A child switches the toy submarine on with wet fingers, turning this knob through 28° with up to 12 N mm. It passes from the water into the dry hull, at 10 kPa. All heights are in mm above the hull axis.

The dry hull has a round gland of 5.7 bore from 21.7 to 24.8, and under it a 4.16 hole down to 20.6. A 4 x 1 silicone O-ring goes into the gland. The outer deck has its top at 26.2 and a 7 mm hole. Inside, a crank between 17.2 and 20.35 must turn with the knob: its bore is 4.06, with a flat 1.53 from the axis, square to a line turned 14° clockwise from aft, seen from above, when the switch is on. The crank goes on from below after the knob is in. One per boat, 100,000 a year.

The O-ring sets the middle of this part. A smooth 4 mm stem runs through it, and a collar above keeps it in a space 1.3 mm high. The collar is 5.54 mm across and turns in the gland's bore, while the stem turns in the hole below. Both bearings have 0.08 mm of play, less than the ring's 0.15 mm of squeeze, so a sideways push does not open the seal.

A 6.6 mm disc rests on the gland and fills the deck's hole with 0.2 mm all round. On it stands a bar 5.6 mm long that tapers up to 30 mm, enough to pinch.

The stem's lower end has a flat 1.5 mm from the axis, so the crank fits one way only. Once cemented, it also keeps the knob from being pulled out. The flat ends at 20.35 in a shoulder, which has to pass through the ring when the knob goes in. The gland closes the ring's bore to 3.7 mm, so a sharp shoulder would catch 0.15 mm of it and could nick the seal. That edge therefore has a 0.3 mm chamfer, upward from 20.35, like the one at the stem's end. It starts 1.7 mm from the axis, 0.15 mm inside the ring's bore, and spreads the ring gently. At 12 N mm the round stem sees 16 x 12 / (π x 4³) = 1 MPa and its flat a little more, so ABS is ample. The mould parts under the disc and is gated at the stem's end, which leaves no flash where the ring seals.

CAD program (build123d, mm):

```python
"""Switch knob. Built about its own axis, with the hull's heights."""

import math
from build123d import *

DOWN = (Align.CENTER, Align.CENTER, Align.MAX)
DECK_Z = 26.2
KNOB_D = 6.6
KNOB_TOP = 30
GLAND_FLOOR, GLAND_FOOT, GLAND_TOP, GLAND_R, STEM_D, STEM_PLAY = 21.7, 20.6, 24.8, 2.85, 4, 0.08
CRANK_REACH, SWITCH_TRAVEL = 4, 2
KNOB_SWING = 2 * math.degrees(math.atan(SWITCH_TRAVEL / 2 / CRANK_REACH))


def outline(points, plane=Plane.XY):
    with BuildSketch(plane) as sketch:
        Polygon(*points, align=None)
    return sketch.sketch


def plan(x0, x1, half, z, corner=0, y=0, plane=Plane.XY):
    """A rectangle at height z; with corner = half, an oval."""
    with BuildSketch(plane.offset(z)) as sketch:
        with Locations(((x0 + x1) / 2, y)):
            if corner >= half:
                SlotOverall(x1 - x0, 2 * half)
            elif corner:
                RectangleRounded(x1 - x0, 2 * half, corner)
            else:
                Rectangle(x1 - x0, 2 * half)
    return sketch.sketch


CRANK_Z = (17.2, GLAND_FOOT - 0.25)
STEM_FLAT = 1.5  # from the stem's axis

r, collar = STEM_D / 2, GLAND_R - STEM_PLAY
with BuildPart() as flat:  # what the crank's flat takes off the stem, with a 0.3 chamfer on the shoulder that passes through the O-ring
    with Locations((STEM_FLAT + 1, 0, CRANK_Z[1] + 0.4)):
        Box(2, 4, 4, align=DOWN)
    with Locations((0, 0, CRANK_Z[1] + 0.4)):
        Cone(r - 0.3, r + 0.1, 0.4, align=DOWN, mode=Mode.SUBTRACT)
with BuildPart() as knob:
    revolve(outline([(0, CRANK_Z[0] + 0.4), (r - 0.3, CRANK_Z[0] + 0.4), (r, CRANK_Z[0] + 0.7), (r, GLAND_FLOOR + 1.3), (collar - 0.2, GLAND_FLOOR + 1.3), (collar, GLAND_FLOOR + 1.6), (collar, GLAND_TOP + 0.05), (KNOB_D / 2, GLAND_TOP + 0.05),
                     (KNOB_D / 2 - 0.05, DECK_Z - 0.2), (0, DECK_Z - 0.2)], Plane.XZ), Axis.Z)  # stem
    loft([plan(-2.8, 2.8, 1.3, DECK_Z - 0.2, 0.7), plan(-2.5, 2.5, 1.1, KNOB_TOP, 0.7)], ruled=True)
    fillet(knob.edges().group_by(Axis.Z)[-1], 0.35)
    with Locations(Rotation(0, 0, -KNOB_SWING / 2)):
        add(flat.part, mode=Mode.SUBTRACT)

result = knob.part
```
